This removable cover closes the back of a floor-standing laboratory machine, keeps fingers from the mains wiring and lets filtered air out; 600 are needed a year. With x from the cabinet's left side seen from the front and z from the floor, it lies on 30 mm flanges along both edges of a 710 mm wide carcass, between z = 65 and 1,090 mm; they have 3.3 mm pilot holes at x = 17 and 693, z = 100, 400, 700 and 960, and take the M8 studs of two transport handles at x = 16 and 694, z = 1,043. Users must reach a mains inlet (34 x 54 mm) at (395, 830), a breaker (17.6 x 31.2) at (395, 905) and computer sockets (18 x 60) at (405, 1,027), a 120 mm fan blows into the bay right of x = 355, a blower's 54 x 29 mm outlet ends at (268, 1,036), and an earth lead arrives near (448, 840).

The carcass flanges hold both long edges, so a flat sheet is enough: 1.5 mm steel DC01, laser-cut, brushed at the edges and powder coated. At 704 x 1,023 mm it keeps 3 mm from each side of the cabinet and 1 mm from what lies above and below.

The three openings leave 5 to 8 mm round the inlet, breaker and sockets, so the cover comes off without disturbing them. Holes of 4.6 mm pass 4.2 mm tapping screws, and 9 mm holes the handle studs.

The fan's air leaves through 36 slots of 60 x 5 mm. Together they open 36 x 295 = 10,600 mm², nearly the fan's whole circle of 11,300 mm², yet a 5 mm slot admits no finger. Four more slots at 8 mm pitch span 3 x 8 + 5 = 29 mm, the height of the blower's outlet.

A 4 mm hole takes a pressed-in earth stud. The steel round it is masked, because powder coat would insulate the earth lead.

The part in CadQuery (millimetres):

```python
"""Rear cover."""

import cadquery as cq

W, D, T = 710, 550, 1.5
PLINTH_Z = 65
TOP_Z = 1090
# places on the cover are (x, z)
HANDLES = [(x, 1043) for x in (16, W - 16)]
CLEAR = 4.6
REAR_SCREWS = [(x, z) for x in (17, W - 17) for z in (100, 400, 700, 960)]
DUCT_Z = (1054, 1080)
BLOWER_AT = (250, DUCT_Z[0] - T)
BLOWER_H = 33
OUTLET_X = 18
INLET_AT, INLET_CUT = (395, 830), (28, 48)  # IEC 60320 C14
BREAKER_AT, BREAKER_CUT = (INLET_AT[0], 905), (13.6, 27.2)
COMPUTER_AT = (405, 1027)
COMPUTER_CUT = (18, 60)
REAR_PORTS = [(INLET_AT, INLET_CUT), (BREAKER_AT, BREAKER_CUT), (COMPUTER_AT, COMPUTER_CUT)]
EARTH_AT = (448, 840)  # earth stud

REAR = cq.Workplane("XZ", origin=(0, D, 0))


def oblong(w, h, r, at):
    """A plate with rounded corners, as thick as the cover."""
    return REAR.center(*at).rect(w, h).extrude(T).edges("|Y").fillet(r)


cover = oblong(W - 6, TOP_Z - PLINTH_Z - 2, 3, (W / 2, (TOP_Z + PLINTH_Z) / 2))
for at, (w, h) in REAR_PORTS:
    cover = cover.cut(oblong(w + 16, h + 16, 3, at))

# Slots that pass the filtered air, and no finger.
vents = REAR.center(570, 930).rarray(70, 14, 3, 12).slot2D(60, 5).extrude(T)
outlet = (
    REAR.center(BLOWER_AT[0] + OUTLET_X, BLOWER_AT[1] - BLOWER_H / 2)
    .rarray(1, 8, 1, 4)
    .slot2D(60, 5)
    .extrude(T)
)
cover = cover.cut(vents).cut(outlet)

for points, d in [(REAR_SCREWS, CLEAR), ([EARTH_AT], 4), (HANDLES, 9)]:
    cover = cover.cut(REAR.pushPoints(points).circle(d / 2).extrude(T))

result = cover
```
